Each out-stroke of an air cylinder ends when a steel stop on the rod meets the cylinder's nose, at up to 500 mm/s and then with 412 N held; a soft piece between them must take the blow. It is carried by the stop, whose face, 25 mm across, is z = 0: behind it is a bore of 14 mm, 14 mm deep, with a groove of 15.4 mm from z = 4 to 6. The nose's flat tip is a ring from 12 to 23.8 mm across, and a rod threaded to 10 mm passes through the middle. Fitters should be able to change the piece by hand without glue, and the gap allows it up to 5 mm of thickness. Yearly need: 4,000.

I mould it in TPU, which absorbs the blow and can be pushed in and pulled out by hand.

The pad is 25.5 across and 5 thick, with a 1.5 radius on its front edge. Its flat face is about 22.4 across, so it meets the nose on π/4 × (22.4² − 12²) = 281 mm², and 412 N presses with 1.5 MPa.

A spigot 7 long holds it. At 14.4 it is tight in the 14 mm bore, and a barb 15.2 across springs into the groove. The barb stands only about 0.4 a side above the spigot, small enough to strip from the mould.

The hole is 10.5 at the spigot's tip and widens towards the pad with 0.6° of draft. The tight fit closes it to about 10.1, which still clears the rod. The spigot's outside tapers the same way, so its wall stays near 1.9 and cools evenly.

The model, in OpenSCAD:

```openscad
// Stop bumper. The face against the stop nut is z = 0; the spigot points up.

$fn = 96;

CHAMFER = 0.5;
DRAFT_ANGLE = 0.6;
DRAFT = tan(DRAFT_ANGLE);
ROD_HOLE = 10.5;
STOP_BORE = 14;
// the white stop bumper; the host machine guards the gap that it closes
PAD_D = 25.5;
PAD_T = 5;
PAD_R = 1.5;
PAD_SPIGOT_D = STOP_BORE + 0.4;
PAD_SPIGOT_L = 7;
// on that spigot
BARB_D = 15.2;
BARB_AT = 4.3;
BARB_L = 1.5;
BARB_GROOVE_AT = 4;

face_d = PAD_D - 2 * DRAFT * PAD_T;
tip_d = PAD_SPIGOT_D - 2 * DRAFT * PAD_SPIGOT_L;

// Half section of a round piece about z, from [diameter, z] points.
module section(points) {
    polygon([for (p = points) [p[0] / 2, p[1]]]);
}

// Rounded rim of the pad's face, tangent to the face and to the drafted side.
rim_steps = 24;
rim_d = face_d + 2 * PAD_R * (DRAFT - 1 / cos(DRAFT_ANGLE));
rim = [for (i = [0 : rim_steps])
    let (a = -90 + (90 - DRAFT_ANGLE) * i / rim_steps)
    [rim_d + 2 * PAD_R * cos(a), -PAD_T + PAD_R + PAD_R * sin(a)]];

module pad() {
    rotate_extrude() {
        union() {
            section(concat(
                [[ROD_HOLE + 2 * DRAFT * (PAD_T + PAD_SPIGOT_L), -PAD_T]],
                rim,
                [
                    [PAD_D, 0],
                    [PAD_SPIGOT_D, 0],
                    [tip_d + 2 * DRAFT * CHAMFER, PAD_SPIGOT_L - CHAMFER],
                    [tip_d - 2 * CHAMFER, PAD_SPIGOT_L],
                    [ROD_HOLE, PAD_SPIGOT_L]
                ]
            ));
            section([
                [STOP_BORE, BARB_GROOVE_AT],
                [BARB_D, BARB_AT],
                [BARB_D, BARB_AT + CHAMFER],
                [STOP_BORE, BARB_AT + BARB_L]
            ]);
        }
    }
}

pad();
```
